A robot's driven wheel needs its own bearings, so that the gear motor behind it carries no floor load. Please design the housing.

Datum: the wheel axis and the outboard face of the arm that the housing bolts to.
- Arm: a 52 mm register, 2 deep, and four M5 screws on a 70 circle, passing through into the motor.
- Inside: two 6005 bearings (47 × 12) with a 6 mm ring between their outer races, starting on the register's floor; then a 30 × 42 × 7 shaft seal on the outboard side.
- Wheel: hollow, 130 mm inside, from 12.5 outward. The shaft's 58 mm hub flange begins at 41.

The tyre's centre is 35 out, with up to 350 N radially. Floors are wet and dusty. Two per robot make 400 a year.

Everything here is concentric, so the housing is turned from 6061. Spigot, bearing seat and seal seat are cut in one chucking and share one axis.

The load lies outboard of both bearings, whose centres are at 4 and 22 mm. The outer one takes 350 × 31/18 = 603 N, little for a 6005.

The bearing stack is 30 mm long and runs from the register's floor to a shoulder at 28 mm. The spigot is only 1.8 mm high, so the inner bearing stands 0.2 mm proud of it and rests on the arm itself. Arm and shoulder hold the outer races, with no retaining ring. The 46.99 mm seat grips them.

Beyond the shoulder the bore narrows to 42 mm for the seal. The housing ends at 35 mm, 6 mm short of the turning hub. Its body is 58 mm across, with 5.5 mm of wall round the bearings, and leaves room for screw heads on the 82 mm flange.

The part in OpenSCAD (millimetres):

```openscad
// Bearing housing.

$fn = 192;
eps = 0.01;

CLEAR_M5 = 5.5;  // ISO 273 medium
DRIVE_PCD = 70;
BEARING_D = 47;
BEARING_W = 12;
HOUSING_SEAT_D = BEARING_D - 0.01;
SEAL_D = 42;
SEAL_W = 7;
REGISTER_D = 52;
REGISTER_H = 2;
SPACER_L = 6;
BEARING_Z = [-REGISTER_H, BEARING_W + SPACER_L - REGISTER_H];
SEAL_Z = BEARING_Z[1] + BEARING_W;
HOUSING_D = 58;
HOUSING_FLANGE_D = 82;
HOUSING_FLANGE_T = 6;
HOUSING_L = SEAL_Z + SEAL_W;

CORNERS = [45, 135, 225, 315];

function toward(from, to, distance) = from + distance * (to - from) / norm(to - from);

// Points [diameter, z], or [diameter, z, chamfer], of a round piece.
module half_section(points) {
    corners = [for (p = points) [p[0] / 2, p[1]]];
    n = len(points);
    polygon([
        for (i = [0 : n - 1])
            each (len(points[i]) > 2
                ? [toward(corners[i], corners[(i + n - 1) % n], points[i][2]),
                   toward(corners[i], corners[(i + 1) % n], points[i][2])]
                : [corners[i]])
    ]);
}

// Up the outside, then down the inside.
HOUSING_OUTSIDE = [
    [REGISTER_D - 0.04, 0.2 - REGISTER_H, 0.4],
    [REGISTER_D - 0.04, 0],
    [HOUSING_FLANGE_D, 0, 0.5],
    [HOUSING_FLANGE_D, HOUSING_FLANGE_T, 0.5],
    [HOUSING_D, HOUSING_FLANGE_T],
    [HOUSING_D, HOUSING_L, 0.5]
];
HOUSING_INSIDE = [
    [SEAL_D, HOUSING_L, 0.5],
    [SEAL_D, SEAL_Z],
    [HOUSING_SEAT_D, SEAL_Z],
    [HOUSING_SEAT_D, 0.2 - REGISTER_H, 0.5]
];

difference() {
    rotate_extrude()
        half_section(concat(HOUSING_OUTSIDE, HOUSING_INSIDE));

    for (a = CORNERS)
        rotate(a)
            translate([DRIVE_PCD / 2, 0, -eps])
                cylinder(d = CLEAR_M5, h = HOUSING_FLANGE_T + 2 * eps);
}
```
